A school laboratory balance needs a label showing its name, capacity, division and serial number, readable at arm's length. It goes on the powder-coated side of the cast base, on a flat panel about 110 mm long and 50 mm high that leans 11 degrees from the vertical. Wet hands and cleaning cloths rub over it, and 10,000 are needed a year.

Four short lines of text fit on 67 x 31 mm. Centred on the panel, that leaves about 21 mm at each end and 9 mm above and below, so a label stuck on slightly askew still lies wholly on the flat.

I choose polycarbonate film, 0.3 mm thick, with adhesive on the back. It stands water and wiping, which paper doesn't, and it needs no holes in the casting. The outline is a plain rectangle with 0.5 mm corners, so a simple steel-rule die cuts it. There's nothing to fold or register.

The part in CadQuery (millimetres):

```python
"""Rating label."""

import cadquery as cq

LABEL_SIZE = (67, 31)
LABEL_T = 0.3

result = (
    cq.Workplane("XY")
    .rect(*LABEL_SIZE)
    .extrude(LABEL_T)
    .edges("|Z")
    .fillet(0.5)
)
```
